This piece joins a small water piston to the thumb it moves, in a toy made 100,000 times a year. The piston's 8.4 mm rod has a socket 13.3 mm deep, 5.7 mm wide near the mouth and 5.45 mm at the floor, with two opposite windows 2.8 mm wide from 11 to 13 mm below the mouth. The thumb's 3 mm pin crosses the rod's axis 5.6 mm beyond the mouth and turns about 65° against it. Beside the pin, a boss lies 2.2 mm to one side of the rod's middle plane and a moving link 2.5 mm to the other. When the piston is fully in, the mouth is level with a cap whose hole is 8.7 mm, and the stroke must end there. It carries 8 N in use and 22 N at most, and a child fits it by hand.

The space beside the pin calls for a flat head. At 4 mm thick it leaves 0.2 mm to the boss and 0.5 mm to the link. The eye has a 3.3 mm hole in an 8 mm wide end, so 2.35 mm stand on each side: 22 / (2 × 2.35 × 4) = 1.2 MPa.

At the rod's mouth the head widens to 10 mm. These shoulders are wider than the cap's hole and land on it, which stops the piston.

A tapered spigot, 5.6 mm at the root, fills the socket and takes side load. Its end is split by a 2 mm slit and has two 0.4 mm barbs that spring into the windows. The slit stops 4 mm short of the shoulders, so the loaded root stays solid.

ABS suits these low stresses. All shapes open from the middle plane, so a two-plate injection mould makes the piece.

The part in CadQuery (millimetres):

```python
"""Rod eye. Its flat head passes under the link, and its shoulders stop the piston on the cap.

With the piston fully in, z runs from the cylinder's own pivot toward the thumb's pin; the rod's mouth is at z = 30.4, and the middle plane is y = 0.
"""

import math
import cadquery as cq

PLAY = 0.3  # on the diameter of a running pin
PIN_BARB = 0.4
PIN_NOSE = 2
PIN_D = 3
THUMB_PIVOT, SLAVE_PIVOT = (-7, 37), (-14, -12)
HORN_R, HORN_ANGLE, THUMB_OPEN = 15.5, 147, 90  # the thumb's pin: its distance from THUMB_PIVOT and its angle from the thumb's line; then that line's direction when the thumb is open
BARREL_L = 29
SPIGOT_D = 5.6
ROD_GRIP = 13
FLANGE_D = 10
CAP_T = 1.4
ROD_EYE_R = 4
ROD_EYE_HALF = 2


def polar(radius, angle, about=(0, 0)):
    return (about[0] + radius * math.cos(math.radians(angle)), about[1] + radius * math.sin(math.radians(angle)))


def lean(height, draft):
    return abs(height) * math.tan(math.radians(draft))


def turned(profile):
    """A profile of (radius, z) corners revolved about z."""
    return cq.Workplane("XZ").polyline(profile).close().revolve(360, (0, 0, 0), (0, 1, 0))


def barbs(d, seat, half):
    """The nose of a split pin that points down, with a barb toward each end of x."""
    r, tip = d / 2, seat - PIN_NOSE
    nose = turned([(0, seat), (r, seat), (r, tip + 0.6), (r - 0.3, tip), (0, tip)])
    barb = turned([(0, seat), (r + PIN_BARB, seat), (r + PIN_BARB, seat - 0.3), (r - 0.35, tip + 0.1), (0, tip + 0.1)])
    block = cq.Workplane("XY", origin=(0, 0, tip)).box(2 * d, 2 * half, PIN_NOSE, centered=(True, True, False))
    return nose.union(barb.intersect(block))


def slit(seat, length, width=1):
    return (
        cq.Workplane("XY", origin=(0, 0, seat - PIN_NOSE - 1))
        .box(width, 8, length + 1, centered=(True, True, False))
        .edges("|Y")
        .fillet(width / 2 - 0.05)
    )


SLAVE_L = math.dist(SLAVE_PIVOT, polar(HORN_R, THUMB_OPEN + HORN_ANGLE, THUMB_PIVOT))
ROD_SHOULDER = BARREL_L + CAP_T
ROD_SEAT, SPIGOT_END = ROD_SHOULDER - ROD_GRIP + PIN_NOSE, SPIGOT_D - 2 * lean(ROD_GRIP, 0.55)


def rod_end():
    """A spigot that is split only beyond its loaded root."""
    spigot = turned([(0, ROD_SEAT), (SPIGOT_END / 2, ROD_SEAT), (SPIGOT_D / 2, ROD_SHOULDER), (0, ROD_SHOULDER)])
    return spigot.union(barbs(SPIGOT_END, ROD_SEAT, 1.2)).cut(slit(ROD_SEAT, 9, 2))


eye = (
    cq.Workplane("XZ")
    .polyline([
        (FLANGE_D / 2, ROD_SHOULDER),
        (FLANGE_D / 2, ROD_SHOULDER + 1),
        (ROD_EYE_R, ROD_SHOULDER + 2),
        (ROD_EYE_R, SLAVE_L + ROD_EYE_R),
        (-ROD_EYE_R, SLAVE_L + ROD_EYE_R),
        (-ROD_EYE_R, ROD_SHOULDER + 2),
        (-FLANGE_D / 2, ROD_SHOULDER + 1),
        (-FLANGE_D / 2, ROD_SHOULDER),
    ])
    .close()
    .extrude(ROD_EYE_HALF, both=True)
    .edges("|Y").edges(">>Z[-2]").fillet(1)
    .edges("|Y").edges(">Z").fillet(ROD_EYE_R - 0.1)
)
eye = eye.union(rod_end())
eye = eye.cut(cq.Workplane("XZ").center(0, SLAVE_L).circle((PIN_D + PLAY) / 2).extrude(3, both=True))

result = eye
```
